Standard servos are bolted through a sheet frame, and this piece takes the ends of two of their screws on the far side of the sheet. From the midpoint between those screws, their centres lie 5 mm to each side. The servo's case comes through the sheet and rises beside the piece, its end face 4 mm from the line of the screws. The M3 × 10 screws first pass a 2.5 mm flange and 2 or 3 mm of sheet. At stall the servo's link pulls with 111 N, 18 mm above the flange, which puts about 42 N on each pair of screws. An engine shakes everything, and a fitter can't easily get a spanner behind the sheet. The yearly need is 720.

Loose nuts would each need holding behind the sheet. One bar with both threads holds itself, since neither screw can turn it once the other is in. That doesn't keep the screws from shaking loose in its plain threads, so they go in with medium thread locker.

It is a 19 mm length of aluminium flat bar, 7 × 5 mm, sawn and then tapped in a jig. At 720 a year that is quick work with no milling. The 7 mm width leaves 0.5 mm to the servo's case and 2 mm of metal beside each thread. Of the 10 mm screw, 5.5 mm is left behind the thinner sheet and 4.5 behind the thicker one. A 5 mm bar therefore uses nearly all of it, ample for 42 N. The threads go right through, so either face can lie on the sheet.

CAD program (FreeCAD, mm):

```python
"""Nut bar."""

import FreeCAD as App
import Part
from FreeCAD import Vector

Z = Vector(0, 0, 1)
SIDES = (1, -1)  # left, right
SERVO_PATTERN = (48, 10)
NUT_BAR = (7, 19, 5)


def holes(d, depth, points, out=Z):
    """Holes that enter at the points, on a face that looks along out."""
    return [Part.makeCylinder(d / 2, depth, Vector(*p), out * -1) for p in points]


part = Part.makeBox(*NUT_BAR, Vector(-NUT_BAR[0] / 2, -NUT_BAR[1] / 2, 0))
part = part.cut(holes(3, NUT_BAR[2], [(0, s * SERVO_PATTERN[1] / 2, NUT_BAR[2]) for s in SIDES]))

result = part.removeSplitter()
Part.show(result)
```
